- This is the inside of a drone's rotor blade, for rotors that turn anticlockwise. 24,000 a year.
- A skin of PA6-GF30 is injected all round it in a closed mould; the two must become one solid blade without voids.
- Datum: the blade's pivot. A knurled bush, 12 across, is pressed in there, through an eye 36 across and 13 thick.
- Finished blade, as distance from pivot / chord / thickness: 48 / 39 / 11; 190 / 88 / 9; 370 / 80 / 7; 470 / 69 / 5.6; 570 / 56 / 4.2; tip 652 / 32 / 2.2. It twists from 20° at 130 to 7° at the tip.
- The neck bears about 36 MPa at 1,800 rpm, an estimate.
- The core must stay centred while the skin flows in.

A 13 mm section would shrink into voids if it were filled at once. The core takes 36% of the blade's depth: 4.7 at the eye, which leaves 4.2 of skin on each face, so all three layers cool alike. It is PA6-GF30 like the skin, so that the two can fuse, and is injection moulded. Skin at 280 °C on a core at 80 °C meets it at about 180 °C, and PA6 melts at 220 °C. So the core's surface must be heated to about 170 °C just before the second shot, or the layers bond only weakly.

It follows the blade's twist and keeps at least 3 inside both edges. It ends 490 from the pivot, since further out the blade is about as thin as a single wall.

Sixteen pointed studs on each face, in pairs every 54, reach to 0.25 under the blade's surface at their middle, and to less than 0.1 at a tip's edge where the blade is steep. They touch the second mould before the core can drift far, and their tips are only 0.9 across, so one that touches leaves no more than a dot in the surface. Round the pivot a boss 17 across stands at the full 13, with a 12 bore, so the bush is pressed into one piece of plastic. A flat at the root's end takes the gate.

The part in build123d (millimetres):

```python
"""CCW blade core."""

import math
from functools import cache
from build123d import *

ROTOR_R = 687.5
BLADE_PIVOT = 35
BLADE_EYE = 36
BLADE_ROOT = 13
BLADE_BUSH = 12
BLADE_LAND = 0.8                                # leading and trailing edges
BLADE_HEEL = BLADE_EYE / 2 - 0.15               # a flat on the eye, for the gate
CORE_UNDER, CORE_SHARE, CORE_MARGIN, CORE_TO, CORE_BOSS, CORE_HEEL = 4.6, 0.36, 3, 500, 17, 14.5   # the first shot lies where the blade is deeper than one wall
PIP_D, PIP_TIP, PIP_UNDER, PIP_FROM, PIP_PITCH = 2.5, 0.8, 0.25, 106, 54   # the core's stand-offs, which end just under the skin's face
BLADE_ROWS = [  # from the pivot, chord, pitch angle, thickness, lead of the chord's middle, rise
    (6, 30, 0, 12, 0, 0), (24, 35, 0, 12, 0, 0), (48, 39, 6, 11, -1, 0), (85, 54, 16, 10.5, -4, 0), (130, 73, 20, 10, -7, 0),
    (190, 88, 18.5, 9, -9, 0.5), (270, 88, 16, 8.2, -8, 1), (370, 80, 13, 7, -6, 2), (470, 69, 10.5, 5.6, -4, 3),
    (570, 56, 8.5, 4.2, -3, 4), (625, 46, 7.5, 3.2, -4, 4.5), (ROTOR_R - BLADE_PIVOT - 0.5, 32, 7, 2.2, -8, 5)]
Z = Vector(0, 0, 1)
SIDES = (1, -1)
CUT = Mode.SUBTRACT


def sin(a):
    return math.sin(math.radians(a))


def cos(a):
    return math.cos(math.radians(a))


def tan(a):
    return math.tan(math.radians(a))


def rect(x0, x1, y0, y1):
    return [(x0, y0), (x1, y0), (x1, y1), (x0, y1)]


def outline(points, z=0.0, inset=0.0, r=0.0):
    """A closed outline at height z, set in by inset, its corners rounded."""
    pts = [Vector(*p, z) for p in points]
    turn = math.copysign(1, sum(a.cross(b).Z for a, b in zip(pts, pts[1:] + pts[:1])))
    corners = []
    for a, b, c in zip(pts[-1:] + pts, pts, pts[1:] + pts[:1]):
        u, v = (b - a).normalized(), (c - b).normalized()
        mitre = Z.cross(u + v) * (turn / (1 + u.dot(v)))
        hollow = -1 if u.cross(v).Z * turn < 0 else 1
        at, radius = b + mitre * inset, max(r - hollow * inset, 0.3) if r else 0
        back = radius * math.sqrt((1 - u.dot(v)) / (1 + u.dot(v)))
        corners.append((at - u * back, at + (mitre - mitre.normalized()) * (hollow * radius), at + v * back))
    edges = []
    for corner, after in zip(corners, corners[1:] + corners[:1]):
        if r:
            edges.append(Edge.make_three_point_arc(*corner))
        edges.append(Edge.make_line(corner[2], after[0]))
    return Wire(edges)


def drafted(points, z0, z1, draft=1.0, r=0.0, inset=0.0):
    """A block on that outline at z0, which narrows by its draft toward z1."""
    if not draft:
        return Solid.extrude(Face(outline(points, z0, inset, r)), Z * (z1 - z0))
    return Solid.make_loft([outline(points, z0, inset, r), outline(points, z1, inset + abs(z1 - z0) * tan(draft), r)], ruled=True)


def slab(x0, x1, y0, y1, z0, z1, r=0.0):
    return drafted(rect(x0, x1, y0, y1), z0, z1, 0, r)


def turned(profile):
    """A solid of revolution about z through (radius, z) corners."""
    return Solid.revolve(Face(Wire.make_polygon([(r, 0, z) for r, z in profile])), 360, Axis.Z)


def blade_rows(count=24):
    """Rows at even steps, on curves through the named ones."""
    rows, out = BLADE_ROWS, []
    rates = [[(v - u) / (b[0] - a[0]) for u, v in zip(a, b)] for a, b in zip(rows, rows[1:])]
    slopes = [rates[0], *([2 * p * q / (p + q) if p * q > 0 else 0 for p, q in zip(a, b)] for a, b in zip(rates, rates[1:])), rates[-1]]
    for i in range(count + 1):
        x = rows[0][0] + (rows[-1][0] - rows[0][0]) * i / count
        k = max(j for j in range(len(rows) - 1) if rows[j][0] <= x)
        h = rows[k + 1][0] - rows[k][0]
        t = (x - rows[k][0]) / h
        out.append([(1 + 2 * t) * (1 - t) ** 2 * a + t * (1 - t) ** 2 * h * p + t * t * (3 - 2 * t) * b + t * t * (t - 1) * h * q
                    for a, b, p, q in zip(rows[k], rows[k + 1], slopes[k], slopes[k + 1])])
    return out


def camber(row, t):
    """The point of a section's camber line at t, from the leading edge (0, toward +y) to the trailing edge (1)."""
    x, chord, pitch, _, lead, rise = row
    return Vector(x, lead + (0.5 - t) * chord * cos(pitch), rise + (0.5 - t) * chord * sin(pitch) + 0.12 * winged(chord) * chord * t * (1 - t))


def winged(chord):
    return min(max(chord - 36, 0) / 25, 1)


def blade_depth(row, t):
    """A section is thickest at a fifth of its chord, so that its mass lies forward; near the root it fills out to an oval."""
    u = t ** (1 - 0.55 * winged(row[1]))
    return BLADE_LAND + (row[3] - BLADE_LAND) * (4 * u * (1 - u)) ** (0.6 + 0.6 * winged(row[1]))


def aerofoil(row, front=0, back=1, share=1):
    """The section between two points of its camber line, with that share of its depth."""
    stations = [front + (back - front) * (1 - cos(22.5 * k)) / 2 for k in range(9)]
    upper, lower = ([camber(row, t) + Z * s * share * blade_depth(row, t) / 2 for t in stations] for s in SIDES)
    return Wire([Edge.make_spline(upper, parameters=list(range(9))), Edge.make_line(upper[-1], lower[-1]),
                 Edge.make_spline(lower[::-1], parameters=list(range(9))), Edge.make_line(lower[0], upper[0])])


def core_span(row):
    deep = [t / 400 for t in range(400) if blade_depth(row, t / 400) > CORE_UNDER]
    return max(deep[0], CORE_MARGIN / row[1]), min(deep[-1], 1 - CORE_MARGIN / row[1])


def blade_disc(d, thick):
    return turned([(0, -thick / 2), (d / 2 - 0.2, -thick / 2), (d / 2, 0), (d / 2 - 0.2, thick / 2), (0, thick / 2)])


@cache
def whole_blade():
    """Solid throughout: it flutters above 2900 rpm and diverges above 3900, where peak torque turns it at 1800; its neck bears 20 MPa in hover."""
    with BuildPart() as blade:
        add([Solid.make_loft([aerofoil(row) for row in blade_rows()]), blade_disc(BLADE_EYE, BLADE_ROOT)])
        add(slab(-BLADE_EYE, -BLADE_HEEL, -10, 10, -10, 10), mode=CUT)
    return blade.part


@cache
def whole_core():
    with BuildPart() as core:
        add([Solid.make_loft([aerofoil(row, *core_span(row), CORE_SHARE) for row in blade_rows() if row[0] < CORE_TO]),
             blade_disc(BLADE_EYE - 2 * CORE_MARGIN, CORE_SHARE * BLADE_ROOT), blade_disc(CORE_BOSS, BLADE_ROOT)])
        add(slab(-BLADE_EYE, -CORE_HEEL, -10, 10, -10, 10), mode=CUT)   # a flat for the gate
    return core.part


@cache
def core_with_pips():
    """Pairs of pointed studs stand on both faces of the core. Against both halves of the second mould they keep it in the middle."""
    rows = blade_rows(240)
    with BuildPart() as core:
        add(whole_core())
        for x in range(PIP_FROM, CORE_TO, PIP_PITCH):
            row = min(rows, key=lambda row: abs(row[0] - x))
            front, back = core_span(row)
            for foot in (camber(row, front + (back - front) * share) for share in (0.25, 0.75)):
                low, high = sorted(skin.Z for skin, _ in whole_blade().solid().find_intersection_points(Axis(foot, Z)))
                h, r = (high - low) / 2 - PIP_UNDER, PIP_D / 2
                add(Pos(foot.X, foot.Y, (low + high) / 2) * turned([(0, -h), (r - PIP_TIP, -h), (r, PIP_TIP - h), (r, h - PIP_TIP), (r - PIP_TIP, h), (0, h)]))
    return core.part


@cache
def make_ccw_blade_core():
    """The first shot; its boss takes the bush."""
    with BuildPart() as core:
        add(core_with_pips())
        Cylinder(BLADE_BUSH / 2, 2 * BLADE_ROOT, mode=CUT)
    return core.part


result = make_ccw_blade_core()
```
